- Stands still on a robot's elbow post while the forearm turns round it. Its belt thereby turns the wrist back by half the elbow's angle. The wrist pulley has 38 teeth, and its axis is 190 mm away, toward +y with the arm folded.
- Datum: the top of a 34 mm collar on the post, with a 13 mm register. Four M3 screws on an 18.5 mm circle come from above and run through the collar into the post.
- Belt: T5, 6 mm wide, from height 0.5 to 6.5. The collar guides its lower edge. A separate 34 mm disc, under the screws' heads, guides the upper one.
- An acetal liner of 9.85 mm, with vacuum tube and wires inside, passes through the middle.
- Load: both runs are tensioned to 40 N. The most they can pass on before one goes slack is 80 N, at a pitch radius of 15.1 mm: 1.2 N m.
- Cleanroom air, 15 to 35 °C; 300 a year.

The wrist must turn half as far as the elbow, so 38 teeth there ask for 19 here. That makes a small pulley: 29.4 mm over the tips and 26 mm at the roots. Inside it must pass four screws and the liner.

The bore is 10 mm. The 3.4 mm screw holes then have 2.5 mm of metal toward it and 2 mm toward the tooth roots. Fewer teeth would have cut into that.

The toothed part is 7 mm high, which gives the belt 0.5 mm at each edge. Both guides are separate parts, so the teeth can be cut straight through.

A 2 mm spigot of 12.96 mm centres the pulley in the collar. If it ran out, the belt's tension would change as the forearm turns. The screws clamp the whole stack. Against 1.2 N m each has to hold only 1.2 / 0.00925 / 4 = 32 N.

It is turned from 7075 on a stub of bar. The stub holds it while holes and teeth are cut, and is then parted off.

CAD program (CadQuery, mm):

```python
"""Fixed pulley."""

import math
import cadquery as cq

CLEAR = {3: 3.4, 4: 4.5, 5: 5.5, 6: 6.6}
SLIP = 0.04
LEAD_IN = 0.4
SPIGOT_H = 2


def polar(r, degrees, centre=(0, 0)):
    return centre[0] + r * math.cos(math.radians(degrees)), centre[1] + r * math.sin(math.radians(degrees))


LINK = 190
T5, BELT_LAND, BELT_TOOTH = 5, 0.42, ((1.325, 0), (0.888, 1.2))  # half a tooth: along, deep
GROOVE_W, GROOVE_FLANK, GROOVE_R, TIP_R = 2 * BELT_TOOTH[0][0], 20, 1, 0.4  # zero-backlash groove for a DIN 7721 belt, its floor drilled round
FIXED_TEETH, WRIST_TEETH = 19, 38
FOREARM_BELT_W = 6
POST_NECK = 10
SMALL_PULLEY_H = FOREARM_BELT_W + 1
FIXED_SPIGOT = 13


def pitch_radius(teeth):
    return teeth * T5 / (2 * math.pi)


def pulley_teeth():
    """The toothed section of the pulley, its grooves in step with the belt."""
    r = pitch_radius(FIXED_TEETH)
    heading = -math.pi / 2 - math.asin((r - pitch_radius(WRIST_TEETH)) / LINK)
    first = math.degrees(heading + T5 / 2 / r) - 90
    apex = (r - BELT_LAND - GROOVE_W / 2 / math.tan(math.radians(GROOVE_FLANK)), 0)
    groove = (
        cq.Workplane("XY")
        .polyline([apex, polar(T5, -GROOVE_FLANK, apex), polar(T5, GROOVE_FLANK, apex)])
        .close()
        .extrude(SMALL_PULLEY_H)
        .edges("|Z")
        .edges("<X")
        .fillet(GROOVE_R)
        .val()
    )
    grooves = cq.Workplane("XY").polarArray(0, 0, 360, FIXED_TEETH).eachpoint(lambda loc: groove.moved(loc))
    return (
        cq.Workplane("XY")
        .circle(r - BELT_LAND)
        .extrude(SMALL_PULLEY_H)
        .cut(grooves)
        .edges("|Z")
        .filter(lambda e: math.hypot(e.Center().x, e.Center().y) > r - BELT_LAND - TIP_R)
        .fillet(TIP_R)
        .rotate((0, 0, 0), (0, 0, 1), first)
    )


spigot = (
    cq.Workplane("XY")
    .circle((FIXED_SPIGOT - SLIP) / 2)
    .extrude(-SPIGOT_H)
    .faces("<Z")
    .edges()
    .chamfer(LEAD_IN)
)

result = (
    pulley_teeth()
    .union(spigot)
    .faces(">Z")
    .workplane(origin=(0, 0, 0))
    .hole(POST_NECK)
    .faces(">Z")
    .workplane(origin=(0, 0, 0))
    .polarArray(18.5 / 2, 45, 360, 4)
    .hole(CLEAR[3])
)
```
